The box round a wall printer's print head needs a floor, from which the curing lamp also hangs. With x from the middle plane of the head's 8 mm arm and y backwards from the box's front face, the arm's lower edge has M4 threads at y = 30, 75, 124 and 138, the last two shared with a sensor's bracket below; the front plate ends at y = 8, the box at y = 148, and the cover's sides lie at x = ±74, with a screw each at y = 132, 3 mm below the arm's edge. The lamp and its mount weigh 0.48 kg, are held at x = 45, y = 57 and 127, and accelerate at 7 m/s²; the yearly need is 300.

Strength is no issue: the lamp pulls with 0.48 × (9.8 + 7) = 8 N, 45 mm from the arm. The cover's screws decide the thickness. They enter the floor's side edges, and an M3 thread in a 6 mm edge leaves 1.5 mm of metal above and below it. Thinner sheet would need bent flanges or nuts there.

So the floor is a flat aluminium plate, 148 mm wide and 6 mm thick, laser-cut, with the two edge threads tapped afterwards. It needs no bend. Its front edge stops 0.3 mm behind the front plate, so that the arm alone decides where that plate sits.

Six 4.5 mm holes take the M4 screws: four in line under the arm and two for the lamp. The rear pair under the arm also lets the sensor's screws through. The plate is anodised black.

The model, in FreeCAD:

```python
"""Head floor. Here y points forwards, so places behind the box's front face are negative; z = 0 lies 74 above the floor's underside."""

import FreeCAD as App
import Part
from FreeCAD import Vector

X = Vector(1, 0, 0)
Z = Vector(0, 0, 1)
SIDES = (-1, 1)
PITCH = {3: 0.5, 4: 0.7, 5: 0.8, 6: 1.0, 8: 1.25}
CLEAR = {3: 3.4, 4: 4.5, 5: 5.5, 6: 6.6, 8: 9.0}
PLATE_T = 8
HEAD_W, HEAD_D, FLOOR_T = 148, 148, 6
HEAD_FLOOR = -HEAD_W / 2 + FLOOR_T
FLOOR_SCREWS = (-30, -75)
FLOOR_EDGE_Y = -132
SENSOR_SCREWS = (-124, -138)
LAMP_MOUNT = (40, 90, 15)
LAMP_AT = Vector(45, -92, -HEAD_W / 2 - LAMP_MOUNT[2])
LAMP_HOLES = 70


def slab(x0, x1, y0, y1, z0, z1):
    return Part.makeBox(x1 - x0, y1 - y0, z1 - z0, Vector(x0, y0, z0))


def drill(shape, points, way, d, depth):
    return shape.cut([Part.makeCylinder(d / 2, depth, Vector(*p), way) for p in points])


def tap(shape, points, way, size, depth):
    """Blind threads, drilled three pitches deeper."""
    shape = drill(shape, points, way, size, depth)
    return drill(shape, points, way, round(size - PITCH[size] + 0.001, 1), depth + 3 * PITCH[size])


w = HEAD_W / 2
floor = slab(-w, w, -HEAD_D, -PLATE_T - 0.3, -w, HEAD_FLOOR)
floor = drill(floor, [(0, y, -w) for y in FLOOR_SCREWS + SENSOR_SCREWS], Z, CLEAR[4], FLOOR_T)
floor = drill(floor, [(LAMP_AT.x, LAMP_AT.y + s * LAMP_HOLES / 2, -w) for s in SIDES], Z, CLEAR[4], FLOOR_T)
for s in SIDES:
    floor = tap(floor, [(s * w, FLOOR_EDGE_Y, HEAD_FLOOR - FLOOR_T / 2)], X * -s, 3, 6)

result = floor
Part.show(result)
```
